The right foot of a small walking robot is driven at its front. This part supports it at the back, on a pin fixed to the leg.
- Datum: x and y from the leg's vertical axis, z from the desk; +y is backward and −x is the robot's outer side.
- Pin: 5 mm across, along y at x 0, z 17.5, from y 14.8 to 24.8. It turns 95° in the bracket.
- Leg: nothing may lie forward of y 15.3.
- Foot: flat top at z 7, rear edge at y 35. A key 2 wide, 0.8 high and 4.6 long stands on it at x −1.3, y 22.3. Screws of 2 mm come up from below at x 5.6 and −8.8, y 22.3, and reach 4.2 mm above the top.
- Load: 3 N on the pin in any direction, and falls from a desk.
- The bracket goes on after the leg is in place. 50,000 a year.

Because it is fitted last, the bracket can slide onto the pin from behind and then be screwed down. It is an ABS moulding, 9.4 mm deep from y 15.6, with its hollow toward the leg and a 1.8 mm back wall.

The bush is bored 5.4 mm for the 5 mm pin, enough play for a drafted pin in a drafted hole. It runs the bracket's full depth, so it supports nearly the whole pin.

A sideways 3 N acts 10.5 mm above the foot. Over screws 14.4 mm apart that is 3 × 10.5 / 14.4 = 2.2 N each. A backward 3 N is harder on them: it tips the bracket about its rear edge, 2.7 mm behind both screws, and 3 × 10.5 / 2.7 = 11.7 N, or 5.8 N each. Round 4.2 mm of a 2 mm thread that shears 26 mm² of ABS at 0.2 MPa, which is little. Two blocks hold the pilots, 4.9 mm deep for 4.2 mm of screw. A groove underneath fits the foot's key and sets the sideways position before the screws go in.

The outline reaches further on the outer side, where the screw is further out, so this piece fits the right foot only. The pilots lie across the mould's opening, and one slide forms them.

The part in OpenSCAD (millimetres):

```openscad
// Right ankle bracket.

$fn = 96;
eps = 0.01;

DRAFT = 1.0;
FINE_DRAFT = 0.5;
BOSS_D = 4.6;
PILOT_D = 1.65;
ANKLE_Z = 17.5;
LEG_Y1 = 14.8;
PIVOT_D = 5.0;
PIVOT_PLAY = 0.4;
FOOT_T = 7.0;
FOOT_WALL = 1.8;
// the sides run on below the foot's top, where the heel is cut flat
HEEL_OUTLINE = [[-10.1, FOOT_T - 11.45], [15.3, FOOT_T - 11.45], [9.0, 29.3], [-10.1, 29.3]];
HEEL_Y = LEG_Y1 + 0.8;
HEEL_T = 9.4;
HEEL_R = 6.0;
HEEL_EDGE_R = 1.2;
HEEL_SCREWS = [for (x = [-5.6, 8.8]) [x, HEEL_Y + HEEL_T - 2.7]];
KEY_X = 1.3;
KEY_W = 2.0;
KEY_H = 0.8;
HEEL_PILOT = 4.9;

back = HEEL_Y + HEEL_T;

// Stands an (x, z) sketch at that y; its height grows toward +Y.
module toward_back(y) {
    translate([0, y, 0]) mirror([0, 1, -1]) children();
}

// Stands an (x, z) sketch at that y; its height grows toward -Y.
module toward_leg(y) {
    translate([0, y, 0]) rotate([90, 0, 0]) children();
}

// Extrudes a convex sketch; the sides lean in by the angle.
module extrude_drafted(depth, angle) {
    hull() {
        translate([0, 0, -eps]) linear_extrude(2 * eps) children();
        translate([0, 0, depth - eps]) linear_extrude(eps)
            offset(delta = -depth * tan(angle)) children();
    }
}

// A drafted round, run on by eps at its base and by over at its end.
module drafted_disc(d, depth, angle, over = 0) {
    translate([0, 0, -eps])
        cylinder(h = depth + eps + over, r1 = d / 2, r2 = d / 2 - depth * tan(angle));
}

module heel_outline(inset = 0) {
    offset(r = HEEL_R - inset) offset(delta = -HEEL_R) polygon(HEEL_OUTLINE);
}

// The drafted heel, with its back edge rounded.
module heel_body() {
    r = HEEL_EDGE_R;
    steps = 12;
    centre = (r + (HEEL_T - r) * sin(DRAFT)) / cos(DRAFT);
    hull() {
        linear_extrude(eps) heel_outline();
        for (i = [0 : steps]) {
            a = DRAFT + (90 - DRAFT) * i / steps;
            translate([0, 0, HEEL_T - r + r * sin(a) - eps])
                linear_extrude(eps) heel_outline(centre - r * cos(a));
        }
    }
}

module left_ankle_bracket() {
    difference() {
        union() {
            difference() {
                toward_back(HEEL_Y) heel_body();
                translate([-30, HEEL_Y - 1, FOOT_T - 30]) cube([60, HEEL_T + 2, 30]);
                // hollow toward the leg, round the pivot's bush and two screw blocks
                toward_back(HEEL_Y) extrude_drafted(HEEL_T - FOOT_WALL, DRAFT)
                    intersection() {
                        heel_outline(FOOT_WALL);
                        translate([-20, FOOT_T + KEY_H + 1.3]) square(40);
                    }
            }
            for (screw = HEEL_SCREWS)
                toward_leg(back - FOOT_WALL)
                    translate([screw[0] + 0.45 * sign(screw[0]), FOOT_T + 3.4, 0])
                        extrude_drafted(3.1, DRAFT)
                            offset(r = 1) square([BOSS_D + 0.9 - 2, 5.2 - 2], center = true);
            toward_leg(back - FOOT_WALL) translate([0, ANKLE_Z, 0])
                drafted_disc(PIVOT_D + 3.2, HEEL_T - FOOT_WALL, DRAFT);
        }
        toward_back(HEEL_Y) translate([0, ANKLE_Z, 0])
            drafted_disc(PIVOT_D + PIVOT_PLAY, HEEL_T, FINE_DRAFT, over = eps);
        for (screw = HEEL_SCREWS)
            translate([screw[0], screw[1], FOOT_T])
                drafted_disc(PILOT_D, HEEL_PILOT, FINE_DRAFT);
        translate([KEY_X - KEY_W / 2 - 0.1, HEEL_Y - eps, FOOT_T - eps])
            cube([KEY_W + 0.2, HEEL_T + 2 * eps, KEY_H + 0.1 + eps]);
    }
}

mirror([1, 0, 0]) left_ankle_bracket();
```
